A robot's wrist tilts on one crossed roller bearing, 50 x 80 x 13, whose outer ring is split and has to be held evenly all round. Design the part that holds it in its housing and carries the joint's grease seal.

Take the bearing's outer face as zero, positive toward the moving wrist.
- The housing's face lies at -0.2, in a 101 mm recess. There is metal for threads outside the 80 mm bore.
- The seal is 70 x 78 x 5 and runs on a 70 mm rim that reaches from 0.5 to 6.5, then tapers to 69 mm at 8.
- The moving wrist's back lies at 6, with an 85 mm recess in it down to 8.

A 10 kg tool, centred 220 mm to the side of the bearing, tilts the joint. Allow three times its weight for starts and stops. Spatter and dust outside, grease inside. 150 a year.

A split bearing ring opens wherever it isn't pressed, so this is a closed ring with twelve M3 screws on a 90 mm circle. The bearing stands 0.2 mm proud of the housing, and the ring bears on it first, from 74 to 80 mm. Flange sealant fills the gap that this leaves, or grease would creep out round the bearing. The tilting load is 3 × 10 × 9.81 × 0.22 = 65 N m, which adds about 4 × 65 / (12 × 0.09) = 240 N to the most loaded screw. M3 takes that.

The flange is 100 mm across and 5 mm thick, inside the housing's recess and 1 mm clear of the moving wrist. The screw heads are sunk in it, with 2 mm of metal under them.

A 5 mm seal and a lip behind it need 7 mm of length. An 83 mm nose therefore reaches 2 mm further, into the wrist's recess, with 1 mm to spare at its end. That also makes dust take a bent path to the seal.

It is turned from 6061 tube and drilled.

The model, in FreeCAD:

```python
"""J5 clamp ring. The brief's zero is z = 47 here, and z runs the other way, away from the moving wrist."""

import math
import FreeCAD as App
import Part
from FreeCAD import Vector

O, Z = Vector(0, 0, 0), Vector(0, 0, 1)
NIP = 0.2  # what a seat is shorter than the ring that is clamped on it
METRIC = {3: (0.5, 3.4, 5.5, 6.5, 2.5)}


def polar(radius, angle):
    return radius * math.cos(math.radians(angle)), radius * math.sin(math.radians(angle))


NOSE_R = 50
HOUSING_IN = -42
HUB_FACE = -39
J5_SEAT = 47  # where the J5 bearing begins, outward from the centre
J5_BORE = 74
J5_SEAL, J5_SEAL_AT, CLAMP5_NOSE = (70, 78, 5), 1 - HUB_FACE, 83  # a lip seal in the clamp ring's nose runs on the hub's ground rim, in a recess of the wrist body


def make_j5_clamp_ring():
    edge = 0.3
    nose, bore, recess = CLAMP5_NOSE / 2, J5_BORE / 2, J5_SEAL[1] / 2
    flange = -HOUSING_IN
    shoulder = J5_SEAL_AT + J5_SEAL[2]

    # A profile of (radius, z) revolved about z, its square edges chamfered
    profile = [
        (nose - edge, J5_SEAL_AT),
        (nose, J5_SEAL_AT + edge),
        (nose, flange),
        (NOSE_R - edge, flange),
        (NOSE_R, flange + edge),
        (NOSE_R, J5_SEAT - edge),
        (NOSE_R - edge, J5_SEAT),
        (bore + edge, J5_SEAT),
        (bore, J5_SEAT - edge),
        (bore, shoulder + edge),
        (bore + edge, shoulder),
        (recess, shoulder),
        (recess, J5_SEAL_AT + edge),
        (recess + edge, J5_SEAL_AT),
    ]
    points = [Vector(r, 0, z) for r, z in profile]
    ring = Part.Face(Part.makePolygon(points + points[:1])).revolve(O, Z, 360)

    # Clearance holes, with counterbores that reach so far above the heads' seats
    _, hole, _, counterbore, _ = METRIC[3]
    grip, sink = 2 + NIP, 4
    seat = J5_SEAT + NIP - grip
    tools = []
    for k in range(12):
        x, y = polar(90 / 2, 15 + 30 * k)
        shank = Part.makeCylinder(hole / 2, grip, Vector(x, y, seat))
        head = Part.makeCylinder(counterbore / 2, sink, Vector(x, y, seat - sink))
        tools.append(shank.fuse(head))
    return ring.cut(tools)


result = make_j5_clamp_ring()
Part.show(result)
```
